Design the end fitting that joins a robot leg's tube squarely to a flat sheet wall. One fitting must serve every such joint, 48 a year.

- Tube: 12 mm outside, bored to 10.2 mm for the first 11 mm. Two opposite M2.5 screws enter through its wall, 5 mm from its end.
- Wall: 2 or 3 mm thick, with a 6.2 mm locating hole and two M2.5 threads opposite each other on a 17 mm circle.
- At some joints the wall screws lie in line with the tube's screws, at others at right angles to them.
- Wall screws have heads 4.5 mm in diameter.
- Nothing may reach beyond 11.5 mm from the axis, where other screw heads begin.
- Load: 1.5 N m bending and 1 N m twist, with no visible rocking.

Every main surface is round about one axis, so the hub is turned from 6061-T6 bar, then drilled and tapped in a jig.

The spigot is 10.16 mm in diameter and 10 mm long: 0.04 mm of play in the bore, which the cross screws take up. They share one tapped M2.5 hole through the spigot, 5 mm from the flange. A twist of 1 N m puts 1,000 / 11.1 = 90 N on each, at the middle of the tube's wall.

The flange is 22 mm across and 2.5 mm thick. On the 17 mm circle, a 4.5 mm head clears the tube by 0.25 mm and stays 0.25 mm inside the rim. Four holes rather than two let the wall screws lie either way to the cross screws, so one hub fits everywhere.

A pilot 6 mm in diameter centres it. At 1.5 mm long, it doesn't come through a 2 mm wall. Both ends have 0.5 mm chamfers to lead them in.

The model, in build123d:

```python
"""Tube hub."""

from build123d import *

M2_5 = 2.5
CLEAR_M2_5 = 2.7
LEAD_IN = 0.5
TUBE_D = 12
CROSS_AT = 5
TUBE_SEAT = 10.2
HUB_D, HUB_FLANGE, HUB_CIRCLE, SPIGOT_D, SPIGOT_LENGTH = 22, 2.5, 17, TUBE_SEAT - 0.04, 10
PILOT_D = 6
PILOT_LENGTH = 1.5
ABOVE, BELOW = (Align.CENTER, Align.CENTER, Align.MIN), (Align.CENTER, Align.CENTER, Align.MAX)

with BuildPart() as hub:
    Cylinder(HUB_D / 2, HUB_FLANGE, align=ABOVE)
    Cylinder(SPIGOT_D / 2, HUB_FLANGE + SPIGOT_LENGTH, align=ABOVE)
    Cylinder(PILOT_D / 2, PILOT_LENGTH, align=BELOW)
    ends = hub.edges().filter_by(GeomType.CIRCLE).sort_by(Axis.Z)
    chamfer([ends[0], ends[-1]], LEAD_IN)
    with BuildSketch():
        with PolarLocations(HUB_CIRCLE / 2, 4):
            Circle(CLEAR_M2_5 / 2)
    extrude(amount=HUB_FLANGE, mode=Mode.SUBTRACT)
    with Locations(Location((0, 0, HUB_FLANGE + CROSS_AT), (0, 90, 0))):
        Cylinder(M2_5 / 2, TUBE_D, mode=Mode.SUBTRACT)

result = hub.part
```
